- A gloved thumb presses this to free a centrifuge rotor from its drive; it must be easy to find among black and steel parts.
- Datum: its lower face when raised, z = 0.
- It slides in a 24 mm steel well whose rim is at z = 6 and whose floor, at z = −12, stops it.
- On the axis it takes a 7.95 mm rod that ends at z = 18. The rod has a groove at z = 15, 3.2 mm wide and 6.4 mm across at the bottom, for fixing.
- A 14 mm spring pushes up on the lower face with 9.5 N, rising to 30 N.
- It must stay above the rim when fully pressed. Ceiling at z = 32.
- Ethanol, and autoclave at 121 °C.
- One per rotor, 1,500 a year.

The loads are small, so colour and a smooth slide decide. I turn the button from 6061-T6 bar and anodise it green, which marks it out and gives the aluminium a hard skin against the steel well.

At 23.8 mm across it has 0.1 mm of play all round. It is 20 mm high: 14 mm stand above the rim at rest and 2 mm when pressed, so the thumb never has to follow it into the well.

An 8 mm blind bore, 18 mm deep, takes the rod and leaves a 2 mm closed top. One M3 thread runs in from the side at z = 15, where a set screw meets the rod's groove. A shallow ring, 1.6 mm wide and 0.6 mm deep, runs round the outside at the same height. Both rims have 0.5 mm chamfers.

The model, in OpenSCAD:

```openscad
// Button.

$fn = 96;

ROD_D = 8;
EDGE = 0.5;
BUTTON_D = 23.8;
BUTTON_H = 20;
RING_Z = 15;
RING_W = 1.6;
RING_DEPTH = 0.6;
ROD_DEPTH = 18;
BUTTON_OUT = [
    [BUTTON_D / 2 - EDGE, 0],
    [BUTTON_D / 2, EDGE],
    [BUTTON_D / 2, BUTTON_H - EDGE],
    [BUTTON_D / 2 - EDGE, BUTTON_H]
];
eps = 0.01;

// A body of revolution about Z, solid to the axis.
module turned(outside) {
    rotate_extrude()
        polygon(concat(outside, [[0, outside[len(outside) - 1][1]], [0, outside[0][1]]]));
}

module button() {
    difference() {
        turned(BUTTON_OUT);
        rotate_extrude()
            translate([BUTTON_D / 2, RING_Z])
                square([2 * RING_DEPTH, RING_W], center = true);
        translate([0, 0, -eps])
            cylinder(d = ROD_D, h = ROD_DEPTH + eps);
        translate([0, 0, RING_Z])
            rotate([-90, 0, 0])
                cylinder(d = 3, h = BUTTON_D);  // M3
    }
}

button();
```
